- Closes the lower end of a robot's spring balancer, lets the piston rod out and carries the springs.
- Datum: the tube's end face, with distances into the tube. The tube is 208 outside and has an M198×2 thread, 20 deep.
- Outer spring: 188 outside, 18 wire, seated at 16. Inner spring: 147 outside, 14 wire, seated at 22. Both must stay centred. They push with 8.9 and 5.7 kN at most.
- A plastic tube, 116 outside with an M105×2 inner thread, stands at 28 and guides the inner spring.
- The 80 mm rod slides in a bronze ring, 100 outside, from −5 to 31. The ring must not come out.
- Outdoor-type dirt and water on the outer face.
- 800 a year.

Everything here shares one axis, so I turn it from thick C45 tube, which saves drilling out the middle.

A 14 mm flange of the tube's own diameter stops against its end. The M198×2 thread behind it engages over 12 mm. The springs' 14.6 kN gives only about 4 MPa of shear there.

Two 6 mm steps, 151 and 118 across, fit 1 mm loosely inside the springs and centre them. The inner spring's seat is the top of the outer one's step.

The bronze ring sits in a 100 mm bore against a shoulder at 31, and a circlip holds it from outside. Above the shoulder an 83 mm hole clears the rod.

The weak spot is the relief under the M105 collar: 102 over the 100 bore leaves 1 mm of wall for 3 mm. It carries the plastic guide and the bronze ring's push against the shoulder, and its strength is to be tested.

The model, in CadQuery:

```python
"""End wall."""

import cadquery as cq

LEAD_IN = 0.8
TUBE_D = 208
TUBE_THREAD = 198
END_PLUG = 16
SEAT_STEP = 6
GUIDE_D = 100
GUIDE_Z = -5
GUIDE_L = 36
MANDREL_THREAD = 105
OUTER_SEAT_D, INNER_SEAT_D = 188 - 2 * 18 - 1, 147 - 2 * 14 - 1
CIRCLIP_T = 3
CIRCLIP_GROOVE, CIRCLIP_SLOT = 103.5, 3.15  # DIN 472: the groove's diameter and width
WALL_TOP = END_PLUG + 2 * SEAT_STEP
START = -14
TOP = WALL_TOP + END_PLUG
GUIDE_TOP = GUIDE_Z + GUIDE_L
MANDREL_BORE = 83

# The line (radius, z) along the steps, with a chamfer on each edge that stands out
outside = [
    (TUBE_D / 2 - LEAD_IN, START),
    (TUBE_D / 2, START + LEAD_IN),
    (TUBE_D / 2, -LEAD_IN),
    (TUBE_D / 2 - LEAD_IN, 0),
    (TUBE_THREAD / 2, 0),
    (TUBE_THREAD / 2, END_PLUG - LEAD_IN),
    (TUBE_THREAD / 2 - LEAD_IN, END_PLUG),
    (OUTER_SEAT_D / 2, END_PLUG),
    (OUTER_SEAT_D / 2, END_PLUG + SEAT_STEP - LEAD_IN),
    (OUTER_SEAT_D / 2 - LEAD_IN, END_PLUG + SEAT_STEP),
    (INNER_SEAT_D / 2, END_PLUG + SEAT_STEP),
    (INNER_SEAT_D / 2, WALL_TOP - LEAD_IN),
    (INNER_SEAT_D / 2 - LEAD_IN, WALL_TOP),
    (MANDREL_THREAD / 2, WALL_TOP),
    (MANDREL_THREAD / 2, TOP - LEAD_IN),
    (MANDREL_THREAD / 2 - LEAD_IN, TOP),
]
inside = [
    (MANDREL_BORE / 2 + LEAD_IN, TOP),
    (MANDREL_BORE / 2, TOP - LEAD_IN),
    (MANDREL_BORE / 2, GUIDE_TOP + LEAD_IN),
    (MANDREL_BORE / 2 + LEAD_IN, GUIDE_TOP),
    (GUIDE_D / 2, GUIDE_TOP),
    (GUIDE_D / 2, START + LEAD_IN),
    (GUIDE_D / 2 + LEAD_IN, START),
]


def ring(bore, outside, z, width):
    return cq.Workplane("XY", origin=(0, 0, z)).circle(outside / 2).circle(bore / 2).extrude(width)


result = (
    cq.Workplane("XZ")
    .polyline(outside + inside)
    .close()
    .revolve(360, (0, 0), (0, 1))
    .cut(ring(TUBE_THREAD - 3, TUBE_THREAD + 5, 0, 4))
    .cut(ring(MANDREL_THREAD - 3, MANDREL_THREAD + 5, WALL_TOP, 4))
    .cut(
        cq.Workplane("XY", origin=(0, 0, GUIDE_Z - CIRCLIP_T))
        .circle(CIRCLIP_GROOVE / 2)
        .extrude(CIRCLIP_SLOT)
    )
)
```
